This part guides a tow pin that rises from a tractor's deck into a cart. 300 a year.

Heights are from the underside of the 10 mm chassis plate, on the pin's axis. The plate has a 50.2 mm hole and four 11 mm holes on a 96 mm circle, at 45°, for M10 × 20 screws from above. A deck with a 52 mm hole ends at +35 mm, and the part should end flush with it.

The pin is 29.95 mm across and slides 50 mm. It runs in two bought bushes, 36 mm outside and 25 mm long, below a wiper of 38 × 5 mm. Carts pull sideways with 3,000 N at +70 mm.

A lift plate hangs below at −42 mm, on four M6 screws at ±25 and ±11 mm. Beside it, 66 mm off the axis, a 46 mm pulley reaches −22 mm, its 15 mm nut −12.8 and its 8 mm shaft −11. Dust falls in from above.

Bush alignment decides whether the pin slides, so I turn the housing from one piece of C45. Both bushes share a 36 mm bore, cut in the same chucking as neck and flange.

I set the bushes as far apart as the height allows, with centres at −29.5 and +17.5 mm. The upper one then takes 3,000 × 99.5 / 47 = 6,350 N, or 8.5 MPa. The wiper sits above it in a 38 mm recess.

A 50 mm neck fits the chassis hole and ends flush with the deck. At its root, 6,350 × 17.5 / 8,973 gives 12 MPa. The 120 mm flange bears against the plate from below, and the pull tips it with 210 N m, about 1,000 N on each far M10 screw. It is 12 mm thick, tapped through, and just clears the pulley's nut.

Below, the barrel is 70 mm, which leaves wall on both sides of the blind M6 threads and almost 8 mm to the pulley.

CAD program (CadQuery, mm):

```python
"""Pin housing, on the pin's axis. z runs up from the floor: the chassis plate's underside, the brief's zero, is at z = 245."""

import cadquery as cq

HEIGHT = 280
TAP_DRILL = {3: 2.5, 4: 3.3, 5: 4.2, 6: 5, 8: 6.8, 10: 8.5}
LEAD_IN = 0.5
BRIDGE_Z = 245
PIN_BUSH, WIPER = (36, 25), (38, 5)
HOUSING_NECK_D, HOUSING_FLANGE, HOUSING_BARREL_D, HOUSING_Z = 50, (120, 12), 70, 203
HOUSING_PCD = 96
HOUSING_TAPPED = (13, 16)
LIFT_PLATE_SCREWS = [(x, y) for x in (-25, 25) for y in (-11, 11)]

flange_d, flange_t = HOUSING_FLANGE

# Barrel, flange and neck
housing = (
    cq.Workplane("XY", origin=(0, 0, HOUSING_Z))
    .circle(HOUSING_BARREL_D / 2)
    .extrude(BRIDGE_Z - flange_t - HOUSING_Z)
    .faces(">Z").workplane()
    .circle(flange_d / 2)
    .extrude(flange_t)
    .faces(">Z").workplane()
    .circle(HOUSING_NECK_D / 2)
    .extrude(HEIGHT - BRIDGE_Z)
)
housing = housing.edges("%CIRCLE").edges(cq.selectors.RadiusNthSelector(-1)).chamfer(1)
housing = housing.faces("<Z or >Z").edges().chamfer(1)

# Bore for the bush, with the wiper's seat at the top
housing = housing.faces(">Z").workplane().cboreHole(PIN_BUSH[0], WIPER[0], WIPER[1])
housing = housing.faces(">Z").edges(cq.selectors.RadiusNthSelector(0)).chamfer(LEAD_IN)
housing = housing.faces("<Z").edges(cq.selectors.RadiusNthSelector(0)).chamfer(LEAD_IN)

# Flange bolts
housing = (
    housing.copyWorkplane(cq.Workplane("XY", origin=(0, 0, BRIDGE_Z)))
    .polarArray(HOUSING_PCD / 2, 45, 360, 4)
    .hole(10, flange_t)
)

# Tapped holes for the lift plate: thread, then the tap drill's deeper end
thread_depth, drill_depth = HOUSING_TAPPED
housing = (
    housing.faces("<Z").workplane()
    .pushPoints(LIFT_PLATE_SCREWS)
    .cboreHole(TAP_DRILL[6], 6, thread_depth, drill_depth)
)

result = housing
```
